- Job: a fixed passage that takes a robot's cables and air line up through its turning first joint, and keeps the joint's grease away from them.
- Heights count from the top of the base's deck. The deck is 23 mm thick with a 48 H7 hole, open from above at assembly.
- Round the tube stands a reducer with a 52 mm bore. Its first 45 mm stand still; from there to 115 mm the bore turns at up to about 800 rpm.
- A 48x62x8 lip seal in the turret runs on the tube from 116 to 124 mm, turning ±165° at up to 145°/s.
- A plastic end bush with a 47 mm flange plugs 10 mm into a 40 mm bore at the top.
- The tube carries no outside load.
- 300 a year.

The tube has to stand still, hold grease outside and give a seal a round track, so I turn it in one piece from thick-walled C45 tube. Its foot is 48.06 mm over 23 mm, a press fit in the deck's 48 mm hole, which holds it and closes the grease's way down. A collar of 51 mm, 6 mm high, lands on the deck and sets the height. It stays inside the part of the reducer's bore that doesn't turn, with 0.5 mm to spare.

Above it the outside is 48 mm, which suits the seal and leaves 2 mm all round to the turning bore. Turning alone doesn't finish the seal's track, as the tool's spiral marks can carry grease past the lip, so from 114 to 126 mm above the deck the outside is also plunge-ground, without lead, to Ra 0.2 to 0.8 µm. The tube ends 129 mm above the deck, 5 mm past the seal. The bore is 40 mm for the bush, so the wall is 4 mm. Three of the four end edges have 1 mm chamfers. On the outer one at the top, such a chamfer would be too short and steep for the seal: it would start at 46 mm and 45°, where the lip wants 44.5 mm and at most 30°, or it can fold as the turret comes down. So this chamfer is 3 mm long at 30° to the axis, from 44.5 mm; it ends 2 mm clear of the seal, and leaves a flat 1.25 mm wide under the bush's flange. The bush goes in after the turret, as its square 47 mm flange would otherwise meet the lip first. At the foot the cables bend and twist as the joint turns, and a 1 mm chamfer doesn't keep them from chafing on the steel, so a second bush like the top one goes in there, from below, once the tube is pressed into the deck. Blackening adds only about a micrometre, so it doesn't upset either fit.

The part in CadQuery (millimetres):

```python
"""Cable tube. Z = 0 is the foot's lower end, 23 mm below the deck's top.
DECK_TOP, HUB_UNDER and TUBE_TOP are heights above the underside of the robot's base."""

import math
import cadquery as cq

DECK_TOP = 125
HUB_UNDER = 102
TUBE_D, TUBE_BORE, TUBE_STOCK, TUBE_TOP = 48, 40, 50, 254  # the collar is 1 mm over TUBE_STOCK, so the blank must be thicker than 51

TUBE_LONG, TUBE_SEAT = TUBE_TOP - HUB_UNDER, DECK_TOP - HUB_UNDER
LEAD_IN_D = 44.5  # the seal's lip slides on from here, at 30 degrees to the axis
LEAD_IN = (TUBE_D - LEAD_IN_D) / 2 / math.tan(math.radians(30))
# The seal's track, from Z = 137 up to the lead-in, is plunge-ground without lead to Ra 0.2 to 0.8.
CABLE_TUBE = [
    (TUBE_BORE / 2, 0),
    (TUBE_D / 2 + 0.03, 0),
    (TUBE_D / 2 + 0.03, TUBE_SEAT),
    (TUBE_STOCK / 2 + 0.5, TUBE_SEAT),
    (TUBE_STOCK / 2 + 0.5, TUBE_SEAT + 6),
    (TUBE_D / 2, TUBE_SEAT + 6),
    (TUBE_D / 2, TUBE_LONG - LEAD_IN),
    (LEAD_IN_D / 2, TUBE_LONG),
    (TUBE_BORE / 2, TUBE_LONG),
]

tube = (
    cq.Workplane("XZ")
    .polyline(CABLE_TUBE)
    .close()
    .revolve(360, (0, 0, 0), (0, 1, 0))
)
tube = tube.faces("<Z").edges("%CIRCLE").chamfer(1)
tube = tube.faces(">Z").edges(cq.selectors.RadiusNthSelector(0)).chamfer(1)

result = tube
```
